At the nose of a quadcopter, this part holds a camera with a 19 mm square body and a 24 mm round bezel, 6.5 to 9.5 mm ahead of its pivot, that the pilot tilts by hand from level to at least 30 degrees up, and that must then stay put in flight; in a crash the nose is often hit first. From the point midway between the two front posts, on the floor plate's top, the posts are 5.5 mm thick, ±13 mm across and 32 mm high to the deck; 2.2 mm tapping screws come up 6.5 mm ahead of them at ±14 mm; the camera's pivot is 13.5 mm ahead and 16.5 mm up. An M2 screw with a 5 mm disc spring under its head enters each side of the camera at the pivot and clamps with 40 N, the camera reaches 5 mm behind the pivot, and its plug leaves from the back, 3 mm above the pivot; 20,000 a year.

Friction has to hold the tilt, so the cheeks must press flat on the camera's sides. Pads round the pivots stand 19 mm apart, and the two 40 N screws pull them in. At a friction of 0.3 and a 2.7 mm mean radius they hold 2 x 40 x 0.3 x 2.7 = 65 N mm. That is enough for flight, but a direct knock on the lens can still turn the camera.

Two ledges under the camera stop it level, and the slanted top of the back wall stops it at 35 degrees. A 14 mm window in that wall lets the plug and wires swing with the camera.

Sleeves over the full height of the posts carry crash loads into the frame, and the tapping screws keep the mount down. But the bores widen to 6.4 mm at the foot, for their core pins, which leaves 0.4 mm a side round the posts. The screws have only 0.1 mm of play in the plate, so at the foot they take a knock first, and must be looked at after a crash. Glass-filled nylon is tough and stiff, and moulding makes cheeks, stops and sleeves at once. The room for the camera opens forward and upward, and the thick columns are cored so they don't sink. Only the two pivot holes need side pins.

The part in CadQuery (millimetres):

```python
"""Camera mount, placed as on the aircraft: nose toward -x, z up. The point midway between the front posts, on the floor plate's top, is (-93, 0, 38)."""

import math
import cadquery as cq

PLATE_T = 3
MAIN_Z = 35
ARM_Z = MAIN_Z + PLATE_T
STANDOFF_L = 32
DECK_Z = ARM_Z + STANDOFF_L
FRONT_X = -93
POST_Y = 13
M2_HOLE = 2.2
DRAFT = 1
PIVOT_X, PIVOT_Z, TILT = -106.5, 54.5, 35
CAMERA_W = 19
CAMERA_BACK = 5
MOUNT_FRONT, MOUNT_TOP, MOUNT_HALF, CHEEK_T, CHIN_Z, CHIN_R, CHIN_T = -118.5, 68, 15, 2.5, 38.5, 8, 3
MOUNT_PARTING = CHIN_Z + CHIN_R
SLEEVE_BORE, SLEEVE_OD, SLEEVE_SHORT, COLUMN_X, COLUMN_Y, COLUMN_D, COLUMN_CORE = 5.7, 9, 0.3, -99.5, 14, 8, 4
BROW_R, PIVOT_BOSS, PIVOT_SINK_D, PIVOT_SINK = 6, 8.4, 5.4, 2.7
FLOOR_HALF, BACK_GAP, BACK_T, WINDOW_HALF = 11.3, 0.3, 2.9, 7        # the back wall's slanted top meets the camera at full tilt
PAD_GRIP_Z = 48.5                   # where the drafted pads are as far apart as the camera is wide
STOP_H, LEDGE_Y, LEDGE_T = 6, 4, 2                  # two ledges stop the camera level
BOSS_CORE_L, BOSS_CORE_W, BOSS_CORE_Y, BOSS_CORE_TOP = 5, 2.2, 12, 50
CORE_DRAFT = 0.6
LUG_H = 7.5
LUG_PILOT = 1.8


def on_arm(angle, r, v=0):
    """The point that lies r along and v across a direction turned by angle from the first axis."""
    c, s = math.cos(math.radians(angle)), math.sin(math.radians(angle))
    return r * c - v * s, r * s + v * c


MOUNT_SCREWS = [(COLUMN_X, s * COLUMN_Y) for s in (-1, 1)]


def about_centre(half):
    """Corners (y, z) on the +y side, followed by their mirror images."""
    return half + [(-y, z) for y, z in reversed(half)]


def across(half):
    """A closed outline in the YZ plane, symmetric about the centre."""
    return cq.Workplane("YZ").polyline(about_centre(half)).close()


def turned(x, y, profile):
    """A round body about the vertical through (x, y), with a profile of (radius, z) from the bottom up."""
    points = [(0, profile[0][1]), *profile, (0, profile[-1][1])]
    return cq.Workplane("XZ", origin=(x, y, 0)).polyline(points).close().revolve(360, (0, 0, 0), (0, 1, 0))


def lean(height, angle=DRAFT):
    return height * math.tan(math.radians(angle))


def drafted(x, y, r, low, parting, high, angle=DRAFT):
    """A moulded round post: it is widest in the parting, and its sides lean in from there, down to low and up to high."""
    return turned(x, y, [(r - lean(parting - low, angle), low), (r, parting), (r - lean(high - parting, angle), high)])


FRONT_POSTS = [(FRONT_X, s * POST_Y) for s in (-1, 1)]
MOUNT_BACK = PIVOT_X + CAMERA_BACK + BACK_GAP


def mount_room():
    """The room for the camera, open to the front and above."""
    floor, top, front, half = CHIN_Z + CHIN_T, MOUNT_TOP + 1, MOUNT_FRONT - 3, MOUNT_HALF - CHEEK_T
    levels = [(floor, 0, FLOOR_HALF), (MOUNT_PARTING, 1, half), (top, 1, half + lean(top - MOUNT_PARTING))]
    sections = []
    for z, out, y in levels:
        x0, x1 = front - out, MOUNT_BACK + lean(z - floor)
        corners = [cq.Vector(x0, y, z), cq.Vector(x1, y, z), cq.Vector(x1, -y, z), cq.Vector(x0, -y, z)]
        sections.append(cq.Wire.makePolygon(corners, close=True))
    return cq.Workplane(obj=cq.Solid.makeLoft(sections, True))


floor, ledge, rise, back = CHIN_Z + CHIN_T, PIVOT_Z - CAMERA_W / 2, MOUNT_TOP - MOUNT_PARTING, MOUNT_BACK + BACK_T
ledge_x, boss = PIVOT_X - CAMERA_W / 2 * math.tan(math.radians(TILT / 2)), PIVOT_BOSS / 2


def tilted(s):
    """A place on the camera's back at full tilt."""
    x, z = on_arm(-TILT, CAMERA_BACK, s)
    return PIVOT_X + x, PIVOT_Z + z


brow = (MOUNT_FRONT + lean(rise), MOUNT_TOP)
chin = (MOUNT_FRONT + lean(CHIN_R), CHIN_Z)
mount = (
    cq.Workplane("XZ")
    .polyline([(back - lean(CHIN_R), CHIN_Z), (back, MOUNT_PARTING), (back - lean(rise), MOUNT_TOP),
               brow, (MOUNT_FRONT, MOUNT_PARTING), chin])
    .close()
    .extrude(MOUNT_HALF, both=True)
    .edges(cq.selectors.NearestToPointSelector((brow[0], 0, brow[1])))
    .fillet(BROW_R)
    .edges(cq.selectors.NearestToPointSelector((chin[0], 0, chin[1])))
    .fillet(CHIN_R - 0.2)
)
mount = mount.intersect(
    across([(MOUNT_HALF - lean(CHIN_R), CHIN_Z), (MOUNT_HALF, MOUNT_PARTING), (MOUNT_HALF - lean(rise), MOUNT_TOP)])
    .extrude(MOUNT_FRONT - 1)
)
for column, post in zip(MOUNT_SCREWS, FRONT_POSTS):
    mount = mount.union(drafted(*column, COLUMN_D / 2, ARM_Z, MOUNT_PARTING, MOUNT_TOP, CORE_DRAFT))
    mount = mount.union(drafted(*post, SLEEVE_OD / 2, ARM_Z, MOUNT_PARTING, DECK_Z - SLEEVE_SHORT, CORE_DRAFT))
mount = mount.cut(mount_room())

# window for the plug
window = (
    cq.Workplane("YZ", origin=(back, 0, 0))
    .polyline(about_centre([(WINDOW_HALF, MOUNT_PARTING), (WINDOW_HALF + lean(rise + 1), MOUNT_TOP + 1)]))
    .close()
    .extrude(1.5 * BACK_T, both=True)
)
mount = mount.cut(window)

stop = [tilted(0), tilted(STOP_H), (back + 1, tilted(STOP_H)[1]), (back + 1, MOUNT_TOP + 1), (tilted(0)[0], MOUNT_TOP + 1)]
stop_room = (
    cq.Workplane("XZ").polyline(stop).close().extrude(CAMERA_W, both=True)
    .intersect(
        across([(CAMERA_W / 2 + 0.1, MOUNT_PARTING), (CAMERA_W / 2 + 0.1 + lean(rise + 1), MOUNT_TOP + 1)])
        .extrude(MOUNT_FRONT)
    )
)
mount = mount.cut(stop_room)

# the pads that the camera's sides rub on
pad = [(PIVOT_X - boss - lean(PIVOT_Z + boss - floor), floor), (MOUNT_BACK + 1, floor), (MOUNT_BACK + 1, PIVOT_Z + boss), (PIVOT_X - boss, PIVOT_Z + boss)]
gap = [(CAMERA_W / 2 + lean(z - PAD_GRIP_Z, CORE_DRAFT), z) for z in (CHIN_Z, MOUNT_TOP)]
pads = (
    cq.Workplane("XZ").polyline(pad).close().extrude(MOUNT_HALF - 1, both=True)
    .edges(cq.selectors.NearestToPointSelector((PIVOT_X - boss, 0, PIVOT_Z + boss)))
    .fillet(boss)
    .cut(across(gap).extrude(MOUNT_FRONT))
)
mount = mount.union(pads)

rib = [(ledge_x - 2.2, floor), (ledge_x + (ledge - floor) / math.tan(math.radians(TILT)), floor), (ledge_x, ledge), (ledge_x - 2, ledge)]
for side in (1, -1):
    mount = mount.union(
        cq.Workplane("XZ", origin=(0, side * LEDGE_Y, 0)).polyline(rib).close().extrude(LEDGE_T / 2, both=True)
    )

# the pivots' holes and counterbores
mount = mount.cut(
    cq.Workplane("XZ", origin=(PIVOT_X, 0, PIVOT_Z)).circle(M2_HOLE / 2 + 0.05).extrude(MOUNT_HALF, both=True)
)
for side in (1, -1):
    mount = mount.cut(
        cq.Workplane("XZ", origin=(PIVOT_X, side * (MOUNT_HALF - PIVOT_SINK), PIVOT_Z))
        .circle(PIVOT_SINK_D / 2)
        .extrude(-side * (PIVOT_SINK + 3))
    )

for x, y in MOUNT_SCREWS:      # the columns are cored from above, so that they don't sink
    core = [(COLUMN_CORE / 2 - lean(rise, CORE_DRAFT), MOUNT_TOP - (rise - 1)), (COLUMN_CORE / 2, MOUNT_TOP)]
    mount = mount.cut(turned(x, y + math.copysign(0.5, y), core))

# What is cored from below: the sleeves' bores, the pilots of the two screws that hold it on the main plate, and the pivot bosses.
sleeve_top = DECK_Z - SLEEVE_SHORT
for x, y in FRONT_POSTS:       # the bores widen downward, the way that their core pins leave
    bore = [(SLEEVE_BORE / 2 + lean(sleeve_top - ARM_Z, CORE_DRAFT), ARM_Z), (SLEEVE_BORE / 2, sleeve_top)]
    mount = mount.cut(turned(x, y, bore))
mount = mount.cut(
    cq.Workplane("XY", origin=(0, 0, ARM_Z)).pushPoints(MOUNT_SCREWS).circle(LUG_PILOT / 2).extrude(LUG_H)
)
boss_core = cq.Sketch().rect(BOSS_CORE_L, BOSS_CORE_W).vertices().fillet(0.8)
for side in (1, -1):
    mount = mount.cut(
        cq.Workplane("XY", origin=(PIVOT_X, side * BOSS_CORE_Y, CHIN_Z))
        .placeSketch(boss_core)
        .extrude(BOSS_CORE_TOP - CHIN_Z, taper=DRAFT)
    )

result = mount
```
